This frame holds a contactor's parts on an upright panel and carries flux from a 50 mm core to the armature. Datum O is a horizontal line 259 mm in front of the panel. Plane A runs from O back to the panel, rising 18°. Plane B hangs from O, square to A. Sideways positions (y) are in brackets, measured from the core's axis, positive to the left as seen from the front.

- Core: M16 bolt through B, 80 mm from O.
- On A, for M6: back stop 32 (±52), knife edge 159 (±25), spring rest 233 (±42), auxiliary switch 106 and 134 (−55).
- The 86 mm wide armature passes through A between 174 and 208.
- M10 panel studs: 106 above O (±50), 120 below (−53).
- Insulating base: M8, 167 and 203 above O. A live bar passes 187 above, from y = 50; keep 8 mm away.
- Earth connection, M6.
- Own mass: 6 kg at most.
- 1,000 a year.

The frame is also the magnetic path, so I make it from one 130 mm wide S235 plate, laser-cut, bent and zinc-plated. The threaded holes are drilled and tapped in a jig after bending.

- **Thickness, 10 mm:** this gives 1,300 mm² for flux. Matching the core's 1,963 mm² needs 15 mm plate, which would weigh about 7 kg, over the limit. At 10 mm it is just under 5 kg.
- **Bends:** a foot, a sloping web and a top leg follow the panel and planes A and B. The 12 mm inside radius exceeds the plate thickness.
- **Window:** 87 × 34 mm leaves the armature 0.5 mm at each side.
- **Foot:** it narrows to 60 mm beside the base. At full width its edge would lie at 65 mm and hit the live bar at 50 mm. Now 20 mm separates them.
- **Lower stud:** a 25 mm lug, cut from the top leg, is bent parallel to the panel so that its nuts seat squarely. An 8 mm slot frees it for the brake.

CAD program (OpenSCAD, mm):

```openscad
// Yoke. Its origin lies on O, with plane A upright at x = 0 and plane B level at z = 0.
// Up the panel is +x, tilted 18 degrees toward -z.
// In the level panel's frame, x runs up the panel and z out from it; O is at CORNER.

$fn = 96;
eps = 0.01;

// ISO 273 clearance holes
CLEAR_10 = 11;
CLEAR_16 = 17.5;

PANEL_Z = 97;
LEAN = 18;
CORNER = [130, 356];
PLATE = 10;
PLATE_R = 12;
YOKE_W = 130;
TOP_LEG = 144;
FOOT_END = 284;
TONGUE_END = 369;
TONGUE_W = 60;
LUG_Z = 322;
LUG_W = 25;
LUG_ROOT = 100;
LUG_RELIEF = 8;  // a slot frees the stud's lug for the brake
WINDOW_TOP = -174;
WINDOW_H = 34;
WINDOW_PLAY = 0.5;
LONG_STUD = [10, -53];
SHORT_STUD_X = 236;
SHORT_STUD_Y = 50;
EARTH = [-64, -25];
SPARE_HOLES = [[-52, -30], [-36, 50]];
CORE_X = -80;
CORE_L = 158;
POLE_T = 8;
SHIM_T = 0.2;  // a brass shim, clamped between core and pole face, is the magnet's residual gap
POLE_Z = -PLATE - CORE_L - SHIM_T - POLE_T;
EDGE_R = 1;
PRISM_SCREW = [16, 25];
SEAT_R = 3;
SEAT_ANGLE = 15;  // the edge bears this far round the seat, in the line of its load
PIVOT_Z = POLE_Z + SEAT_R - (SEAT_R - EDGE_R) * cos(SEAT_ANGLE);
ARM_W = 86;
STOP_Z = -32;
STOP_SCREW_Y = 52;
REST_BOLT = [-233, 42];
BASE_BOLTS = [297, 333];
FOOT_TOP = PANEL_Z + PLATE;
GUIDE_SCREWS = [-134, -106];
GUIDE_SCREW_Y = -55;

// Screw holes through the upright, as [y, z]
UPRIGHT_HOLES = [
    for (way = [-1, 1]) each [
        [way * STOP_SCREW_Y, STOP_Z],
        [way * PRISM_SCREW[1], PIVOT_Z + PRISM_SCREW[0]],
        [way * REST_BOLT[1], REST_BOLT[0]]
    ],
    for (z = GUIDE_SCREWS) [GUIDE_SCREW_Y, z]
];

function unit(v) = v / norm(v);
function left(v) = [-v.y, v.x];
function turned(v, angle) =
    [v.x * cos(angle) - v.y * sin(angle), v.x * sin(angle) + v.y * cos(angle)];

// A point of the level panel's side view, in the yoke's.
function spot(x, z) = turned([x, z] - CORNER, -LEAN);

// The arc round corner b, at a distance to the left of the line a, b, c;
// metal of thickness t on the line's left is bent to r inside.
function bend(a, b, c, t, r, distance) =
    let (
        u = unit(b - a),
        v = unit(c - b),
        way = sign(cross(u, v)),
        turn = acos(u * v),
        radius = r + (way > 0 ? t : 0),
        centre = b - u * radius * tan(turn / 2) + way * radius * left(u),
        n = ceil($fn * turn / 360)
    )
    [for (i = [0 : n])
        centre - (way * radius - distance) * left(turned(u, way * turn * i / n))];

// One face of a bent strip, at a distance to the left of its line.
function face(line, t, r, distance) =
    let (n = len(line) - 1)
    [
        line[0] + distance * left(unit(line[1] - line[0])),
        for (i = [1 : n - 1])
            each bend(line[i - 1], line[i], line[i + 1], t, r, distance),
        line[n] + distance * left(unit(line[n] - line[n - 1]))
    ];

// A strip bent along line, which is its right-hand face; the width lies evenly about y = 0.
module bent(line, t, r, width) {
    back = face(line, t, r, t);
    rotate([90, 0, 0])
        linear_extrude(width, center = true)
            polygon(concat(
                face(line, t, r, 0),
                [for (i = [len(back) - 1 : -1 : 0]) back[i]]
            ));
}

// A rectangle between two x and two y.
module span(xs, ys, radius = 0) {
    offset(r = radius)
        offset(delta = -radius)
            translate([min(xs), min(ys)])
                square([abs(xs[1] - xs[0]), abs(ys[1] - ys[0])]);
}

// Places children given in the level panel's frame.
module level() {
    rotate([0, LEAN, 0])
        translate([-CORNER[0], 0, -CORNER[1]])
            children();
}

// A cutter through the plate whose top face is at z = 0.
module through() {
    translate([0, 0, -PLATE - eps])
        linear_extrude(PLATE + 2 * eps)
            children();
}

module hole(d) {
    through() circle(d = d);
}

heel = [0, (FOOT_TOP - CORNER[1]) / cos(LEAN)];
knee = [(LUG_Z - CORNER[1]) / sin(LEAN), 0];

module yoke() {
    difference() {
        union() {
            difference() {
                bent([spot(TONGUE_END, FOOT_TOP), heel, [0, 0], [-TOP_LEG, 0]],
                     PLATE, PLATE_R, YOKE_W);
                through()
                    span([-TOP_LEG - 1, -LUG_ROOT],
                         [-YOKE_W / 2 - 1, LUG_W + LUG_RELIEF - YOKE_W / 2]);
            }
            // The stud's lug, rooted in the top leg
            translate([0, -(YOKE_W - LUG_W) / 2, 0])
                bent([[-LUG_ROOT + eps, 0], knee, spot(0, LUG_Z)],
                     PLATE, PLATE_R, LUG_W);
        }

        // Either side of the tongue
        level()
            translate([0, 0, FOOT_TOP])
                for (way = [-1, 1])
                    through()
                        span([FOOT_END, TONGUE_END + PLATE],
                             [way * TONGUE_W / 2, way * YOKE_W], 3);

        // The armature's window
        rotate([90, 0, 90])
            through()
                span([-ARM_W / 2 - WINDOW_PLAY, ARM_W / 2 + WINDOW_PLAY],
                     [WINDOW_TOP - WINDOW_H, WINDOW_TOP], 1);

        // Top leg
        translate([CORE_X, 0, 0]) hole(CLEAR_16);
        for (p = [EARTH, each SPARE_HOLES])
            translate([p.x, p.y, 0]) hole(6);

        // Upright
        for (p = UPRIGHT_HOLES)
            translate([0, p[0], p[1]])
                rotate([0, 90, 0])
                    hole(6);

        // Lug and foot
        level() {
            translate([LONG_STUD.x, LONG_STUD.y, LUG_Z]) hole(CLEAR_10);
            for (way = [-1, 1])
                translate([SHORT_STUD_X, way * SHORT_STUD_Y, FOOT_TOP]) hole(10);
            for (x = BASE_BOLTS)
                translate([x, 0, FOOT_TOP]) hole(8);
        }
    }
}

yoke();
```
